This is the lower leg of a load-carrying exoskeleton, between the knee's clamp socket and the ankle joint. Heights are from the part's lower end.

- Ankle joint: a socket of 18.1 mm bore, 28 mm deep, with a 4 mm cross pin at height 16 that runs front to rear.
- Knee socket: 18.1 mm bore, 58 mm deep. At the shortest setting its floor is at height 298. An M4 cross screw passes 21 mm below that floor, also front to rear.
- The leg must lengthen by 7.5 and 15 mm at this joint.
- A 3.5 mm cable comes down from the knee socket and must leave to the rear just above the ankle socket.
- Load: the knee drive bends the leg. The worst moment is 115 N m, at the mouth of the knee socket. Axial load is about 750 N.
- Sixty are needed a year.

The cable wants a hollow part and both sockets are round, so this is a tube, sawn to 298 mm and drilled.

Bending decides the wall and the alloy. With 18 mm outside and a 2.5 mm wall the section modulus is 417 mm³, so 115 N m gives 276 MPa. That is right at the yield of 6061-T6. 7075-T6 yields near 500 MPa and leaves a factor of 1.8.

Three 4.1 mm cross holes at 277, 284.5 and 292 mm set the length; the cross screw goes through one of them. At the longest setting 43 mm of tube still sits in the knee socket. A fourth hole at 16 mm takes the ankle's pin.

The cable leaves through a 7 mm hole in the rear wall only, 45 mm up. The bending moment is low there, so the hole costs little strength.

The model, in CadQuery:

```python
"""Shank rod."""

import cadquery as cq

SHANK = 408
STEP = 15
ROD, ROD_WALL, ROD_TOP, ROD_CABLE = 18, 2.5, -76, 45
ROD_SCREW_Z = -97
BELL_SEAT = 34
BELL_PIN = 50
ROD_L = SHANK + ROD_TOP - BELL_SEAT

pin = [(0, BELL_PIN - BELL_SEAT)]
screws = [(0, ROD_L + ROD_SCREW_Z - ROD_TOP + k * STEP / 2) for k in range(3)]

cross_holes = cq.Workplane("XZ").pushPoints(pin + screws).circle(4.1 / 2).extrude(ROD, both=True)
cable_hole = cq.Workplane("XZ").center(0, ROD_CABLE).circle(7 / 2).extrude(-ROD)

rod = (
    cq.Workplane("XY")
    .circle(ROD / 2)
    .circle(ROD / 2 - ROD_WALL)
    .extrude(ROD_L)
    .cut(cross_holes)
    .cut(cable_hole)
)

result = rod
```
